Design the front end of a servo motor: it bolts the motor to a machine and holds the front bearing. All z values are from the mounting face, positive toward the machine.

Requirements:
- Machine: spigot 95 j6, 3 high and unbroken; four M8 at 45° on a 115 circle.
- Housing: 100.5 mm square face at z = -9.8, bore 89. A channel along each corner takes away all that lies beyond 32.75 in both x and y, but for a 7 mm radius at its root, and gives the M8 screws room behind the flange. M5 threads at (-27.7, 45.2) and every 90°, screwed from the front; heads 8.5 x 5 stay below the mounting face. A 3 mm dowel at (13.8, -46.6) stands 4 mm out.
- Bearing: 52 outside, 15 wide, rear face at z = -21.5. Its outer ring must slide, yet not creep. A wave spring of 51.4 outside needs 2 mm in front of it and pushes with 150 N.
- Shaft: 25 mm, stepping down at z = 0.
- Loads: 704 N radial at the bearing, 22 Nm to the machine.
- IP54 at the housing joint. 5,000 a year.

Ribs, hub and pockets make this a casting, and the quantity pays for a die in A380. Joint faces, fits, holes and screw seats are machined.

The plate is 9.8 mm thick. Eight pockets between 3 mm ribs bring its face down to 4 mm of metal, so it casts evenly. The screw notches are 10 mm wide and 6 mm deep, which sinks the heads by 1 mm. Their inner edge lies at radius 48.0, just outside the 47.5 mm spigot, so the spigot stays whole.

The bearing bore is 52.02 mm, loose enough to slide, with a groove for an O-ring that stops creep. Its floor at z = -4.5 gives the spring its 2 mm. The shaft passes a 25.5 mm hole with a quarter of a millimetre all round.

At the rear, an 88.94 mm pilot with its own O-ring groove centres the flange. The dowel hole is therefore 3.3 mm and only sets the angle.

The model, in build123d:

```python
"""Flange."""

import functools
import math
from build123d import *

WIDTH = 100.5
FLANGE_T = 9.8
SIDES = (0, 90, 180, 270)
STOCK = 0.5
SHORT_DRAFT = 4
CAST_R = 1
SMALL_R = 0.6
RIB_T = 3
LEAD = 0.5  # lead-in chamfers
COVER_SCREW = (-27.7, 41.8)
FLANGE_SCREW = (COVER_SCREW[0], 45.2)  # so far out that its notch leaves the spigot whole
CLEAR = {3: 3.4, 4: 4.5, 5: 5.5}
FRONT_DOWEL = (13.8, -46.6)
DOWEL_L = 10
DOWEL_IN = 6  # its depth in the housing
DOWEL_OUT = DOWEL_L - DOWEL_IN + 0.5
DOWEL_CLEAR = 3.3  # in the flange, which its rear pilot centres
SPIGOT_D = 95
SPIGOT_H = 3
MOUNT_PCD = 115
MOUNT_D = 9
EAR_R = 9.6
FLANGE_DRAFT = 1.6
NOTCH_W = 10
NOTCH_DEPTH = 6
FACE_RECESS = (89.4, -1.5)  # diameter and floor, which lies behind the shoulder of the shaft
FACE_POCKET = (60, 87.6, -6.3)  # inner and outer diameter, floor
FACE_RIBS = 8
CORNER_POCKETS = [((20.5, 45.4), (28.4, 42.6), 5.4), ((30.9, 36.2), (36.2, 30.9), 3.2), ((-19.2, 45), (-18.8, 45.2), 4.2)]  # ends and width
CORNER_FLOOR = -3
FRONT_HUB_D = 60
SHAFT_GAP_D = 25.5
FRONT_BORE = 89
SPIGOT_PLAY = 0.06
PILOT_L = 7
PILOT_WALL = 3.5
SEAL_GROOVE = (2.15, 1.2)  # width, depth
SEAL_AT = 3.2  # from the joint face to the groove's middle
FRONT_BEARING = (25, 52, 15, 33.6)
FRONT_BEARING_AT = -21.5  # rear face
FLOAT_PLAY = 0.02  # the front outer ring slides in an O-ring, which seals it and keeps it from creeping
WAVE_GAP = 2


def turned_by(point, degrees):
    a = math.radians(degrees)
    return (point[0] * math.cos(a) - point[1] * math.sin(a), point[0] * math.sin(a) + point[1] * math.cos(a))


def polar(radius, degrees):
    return turned_by((radius, 0), degrees)


def pinwheel(point):
    return [turned_by(point, a) for a in SIDES]


def slope(degrees):
    return math.tan(math.radians(degrees))


MOUNT_HOLES = pinwheel(polar(MOUNT_PCD / 2, 45))


def half_section(points):
    """Half of a round piece, from (diameter, z) corners."""
    with BuildSketch(Plane.XZ) as s:
        Polygon(*[(d / 2, z) for d, z in points], align=None)
    return s.sketch


def rounded_outline(corners):
    """A face from (x, y, radius) corners."""
    with BuildSketch() as s:
        Polygon(*[c[:2] for c in corners], align=None)
        for radius in {c[2] for c in corners} - {0}:
            fillet([v for v in s.vertices() if any(c[2] == radius and math.dist(c[:2], (v.X, v.Y)) < 1e-4 for c in corners)], radius)
    return s.sketch


def drafted(sketch, start, end, angle):
    """A prism that narrows from its sketch at z = start to z = end."""
    with BuildPart() as p:
        extrude(Pos(0, 0, start) * sketch, abs(end - start), dir=(0, 0, end - start))
        draft([f for f in p.faces() if abs(f.normal_at().Z) < 0.5], Plane((0, 0, start), z_dir=(0, 0, end - start)), angle)
    return p.part


def round_pocket(sketch, mouth, floor, radius):
    """A shallow cast pocket, rounded at its floor."""
    with BuildPart() as p:
        add(drafted(sketch, mouth, floor, SHORT_DRAFT))
        fillet(p.edges().filter_by_position(Axis.Z, floor - 0.01, floor + 0.01), radius)
    return p.part


def disc(d, z, at=(0, 0)):
    with BuildSketch(Plane.XY.offset(z)) as s:
        with Locations(at):
            Circle(d / 2)
    return s.sketch


def drilled_hole(d, depth):
    with BuildPart() as p:
        revolve(half_section([(0, 0), (d, 0), (d, -depth), (0, -depth - d / 2 * slope(20))]), Axis.Z)
    return p.part


def pilot_profile(bore, face, way):
    """A spigot with its O-ring groove, from the joint face to the tip."""
    d, (width, depth) = bore - SPIGOT_PLAY, SEAL_GROOVE
    steps = [(d, 0), (d, SEAL_AT - width / 2), (bore - 2 * depth, SEAL_AT - width / 2), (bore - 2 * depth, SEAL_AT + width / 2), (d, SEAL_AT + width / 2), (d, PILOT_L - LEAD), (d - 2 * LEAD, PILOT_L)]
    return [(d, face + way * z) for d, z in steps]


DOWEL_SOCKET = drilled_hole(DOWEL_CLEAR, DOWEL_OUT)
FLANGE_PARTING = -FLANGE_T - STOCK
SPRING_SEAT = FRONT_BEARING_AT + FRONT_BEARING[2] + WAVE_GAP
BEARING_SEAL_AT = FRONT_BEARING_AT + FRONT_BEARING[2] / 2
BEARING_SEAL_D = FRONT_BEARING[1] + 2 * SEAL_GROOVE[1]
FLANGE_REAR_CUT = pilot_profile(FRONT_BORE, -FLANGE_T, -1)
FLANGE_FRONT_CUT = [(SPIGOT_D, 0), (SPIGOT_D, SPIGOT_H - LEAD), (SPIGOT_D - 2 * LEAD, SPIGOT_H)]
FLANGE_BORE = [(FRONT_BEARING[1] + FLOAT_PLAY + 2 * LEAD, FRONT_BEARING_AT), (FRONT_BEARING[1] + FLOAT_PLAY, FRONT_BEARING_AT + LEAD), (FRONT_BEARING[1] + FLOAT_PLAY, SPRING_SEAT), (SHAFT_GAP_D + 2 * LEAD, SPRING_SEAT), (SHAFT_GAP_D, SPRING_SEAT + LEAD), (SHAFT_GAP_D, FACE_RECESS[1] + 1)]


def corner_pockets(more):
    """Cored from behind, under the end of the housing."""
    with BuildSketch() as s:
        for start, end, width in CORNER_POCKETS:
            with Locations(((start[0] + end[0]) / 2, (start[1] + end[1]) / 2)):
                SlotCenterToCenter(math.dist(start, end), width + more, rotation=math.degrees(math.atan2(end[1] - start[1], end[0] - start[0])))
    return s.sketch


def screw_notches(width, floor):
    """Room for the heads of the flange screws, open to the edge."""
    with BuildSketch(Plane.XY.offset(floor)) as s:
        with Locations([Rot(0, 0, a) * Pos(FLANGE_SCREW[0], FLANGE_SCREW[1] + NOTCH_W / 2) for a in SIDES]):
            SlotCenterToCenter(NOTCH_W, width, rotation=90)
    return s.sketch


@functools.cache
def flange_casting():
    """z = 0 is the mounting face."""
    back, tip, hub, (inner, outer, floor) = FLANGE_PARTING, -FLANGE_T - PILOT_L - STOCK, FRONT_BEARING_AT - STOCK, FACE_POCKET
    pilot, seat = FRONT_BORE + 2 * STOCK, FRONT_BEARING[1] - 2 * STOCK
    recess = rounded_outline([(0, FACE_RECESS[1], 0), (FACE_RECESS[0] / 2, FACE_RECESS[1], SMALL_R), (FACE_RECESS[0] / 2 + 0.4, SPIGOT_H + STOCK, 0), (0, SPIGOT_H + STOCK, 0)])
    corner_pocket = [round_pocket(face, back, CORNER_FLOOR, SMALL_R) for face in corner_pockets(0).faces()]
    with BuildPart() as p:
        with BuildSketch(Plane.XY.offset(back)):
            RectangleRounded(WIDTH, WIDTH, EAR_R)
        extrude(amount=STOCK - back, taper=FLANGE_DRAFT)
        # centring spigot, rear pilot and bearing hub
        revolve(half_section([(0, 0), (SPIGOT_D + 1.2, 0), (SPIGOT_D + 0.8, SPIGOT_H + STOCK), (0, SPIGOT_H + STOCK)]), Axis.Z)
        revolve(Plane.XZ * recess, Axis.Z, mode=Mode.SUBTRACT)
        revolve(half_section([(pilot + 0.4, back), (pilot - 0.2, tip), (pilot - 2 * PILOT_WALL, tip), (pilot - 2 * PILOT_WALL - 1, back - CAST_R), (pilot - 2 * PILOT_WALL - 1 - 2 * CAST_R, back)]), Axis.Z)
        revolve(half_section([(0, back), (FRONT_HUB_D + 1.2 + 2 * CAST_R, back), (FRONT_HUB_D + 1.2, back - CAST_R), (FRONT_HUB_D, hub), (0, hub)]), Axis.Z)
        revolve(half_section([(0, hub), (seat + 0.5, hub), (seat - 1, SPRING_SEAT - STOCK), (SHAFT_GAP_D - 0.8, SPRING_SEAT - STOCK), (SHAFT_GAP_D - 1.6, FACE_RECESS[1]), (0, FACE_RECESS[1])]), Axis.Z, mode=Mode.SUBTRACT)
        # pockets between the ribs of the face
        with BuildSketch(Plane.XY.offset(FACE_RECESS[1])) as pockets:
            Circle(outer / 2)
            Circle(inner / 2, mode=Mode.SUBTRACT)
            with PolarLocations(outer / 4, FACE_RIBS):
                Rectangle(outer / 2 + 2, RIB_T, mode=Mode.SUBTRACT)
            fillet(pockets.vertices(), 2.5)
        extrude(amount=floor - FACE_RECESS[1], taper=SHORT_DRAFT, mode=Mode.SUBTRACT)
        fillet([e for e in p.edges().filter_by_position(Axis.Z, floor - 0.01, floor + 0.01)], CAST_R)
        with Locations([Rot(0, 0, a) for a in SIDES]):
            add(corner_pocket, mode=Mode.SUBTRACT)
        extrude(screw_notches(NOTCH_W - 2 * STOCK - 0.4, STOCK - NOTCH_DEPTH), NOTCH_DEPTH + 1, taper=-3, mode=Mode.SUBTRACT)
        with BuildSketch(Plane.XY.offset(STOCK)):
            with Locations(MOUNT_HOLES):
                Circle(MOUNT_D / 2 - 0.2)
        extrude(amount=back - STOCK, taper=3, mode=Mode.SUBTRACT)
    return p.part


casting, far = flange_casting(), 1.5 * WIDTH
with BuildPart() as p:
    add(casting)
    revolve(half_section([(far, -FLANGE_T), *FLANGE_REAR_CUT, (FRONT_HUB_D + 10, -FLANGE_T - PILOT_L), (FRONT_HUB_D + 10, FRONT_BEARING_AT), *FLANGE_BORE, (0, FLANGE_BORE[-1][1]), (0, -30), (far, -30)]), Axis.Z, mode=Mode.SUBTRACT)
    revolve(half_section([(far, 0), *FLANGE_FRONT_CUT, (0, SPIGOT_H), (0, 10), (far, 10)]), Axis.Z, mode=Mode.SUBTRACT)
    with Locations(MOUNT_HOLES):
        Hole(MOUNT_D / 2, FLANGE_T + 1)
    extrude(screw_notches(NOTCH_W, -NOTCH_DEPTH), NOTCH_DEPTH, mode=Mode.SUBTRACT)
    with Locations(pinwheel(FLANGE_SCREW)):
        Hole(CLEAR[5] / 2, FLANGE_T + 1)
    # groove for the O-ring round the bearing
    extrude(disc(BEARING_SEAL_D, BEARING_SEAL_AT), SEAL_GROOVE[0] / 2, both=True, mode=Mode.SUBTRACT)
    with Locations(Pos(*FRONT_DOWEL, -FLANGE_T) * Rot(180, 0, 0)):
        add(DOWEL_SOCKET, mode=Mode.SUBTRACT)

result = p.part
```
